- Fills the inside of a thick solid tyre, so that the tyre can be cured in two steps.
- Datum: wheel axis and middle plane.
- Outside it: a cover of new rubber, moulded over it at 160 °C and bonded to it. The finished tyre is 200 mm across and 48.8 wide; the cover should be no more than 15 mm thick anywhere.
- Inside it: a steel rim, seat radius 49 near the middle, rising to 51 at 13.2 to either side. The tyre must grip this seat without glue.
- The cover's mould closes on this part's bore.
- Wheel load 2,010 N; never seen, never touches the floor.
- Moulded thickness 25 mm at most, to keep the cure short.
- Low cost matters more than looks.
- 100,000 pieces a year.

Since it is hidden and doesn't wear on the floor, the core can be natural rubber blended with reclaim. It is compression moulded, parted round its middle, and only part cured, so that the cover bonds to it.

It is 24 mm wide, just inside the limit on thickness. With an outer radius of 86 mm the cover gets 14 mm under the tread and up to 13 at each side.

The bore follows the rim's seat but is 1.8 mm smaller in radius: 47.2 in the middle, widening to 48.9 at the sides. On the rim that stretches the rubber by 3.8%, which is what grips.

The sides taper by 1 mm each toward the outside, where the tyre narrows too. The outer corners are rounded by 4 mm, so that the cover's rubber flows round them without trapping air.

CAD program (CadQuery, mm):

```python
"""Tyre core. The solid tyre's inner layer, of reclaimed rubber. Drawn as moulded: the rim stretches it."""

import cadquery as cq

CORE_R, CORE_W, CORE_TAPER, CORE_BEND = 86, 24, 1, 4  # the solid tyre is cured in two layers, each under 25 thick
SQUEEZE = 1.8  # the tyre's foot is moulded so much fuller than the rim's seat, flanks and lips
RIM_T = 2
RIM_SEAT_R = 49
RIM_KNEE = (51, 13.2)
TYRE_SEAT, TYRE_KNEE = (RIM_SEAT_R - SQUEEZE, RIM_T), (RIM_KNEE[0] - SQUEEZE, RIM_KNEE[1] + SQUEEZE / 3)


def core_section():
    """Its bore lies on the rim's seat, and its sides taper outward."""
    (r0, z0), (r1, z1), side = TYRE_SEAT, TYRE_KNEE, CORE_W / 2
    half = [TYRE_SEAT, (r0 + (r1 - r0) * (side - z0) / (z1 - z0), side), (CORE_R, side - CORE_TAPER)]
    points = [(r, -z) for r, z in half] + half[::-1]
    return cq.Sketch().polygon(points + points[:1]).vertices(">X").fillet(CORE_BEND).reset()


core = cq.Workplane("XZ").placeSketch(core_section()).revolve(360, (0, 0, 0), (0, 1, 0))

result = core
```
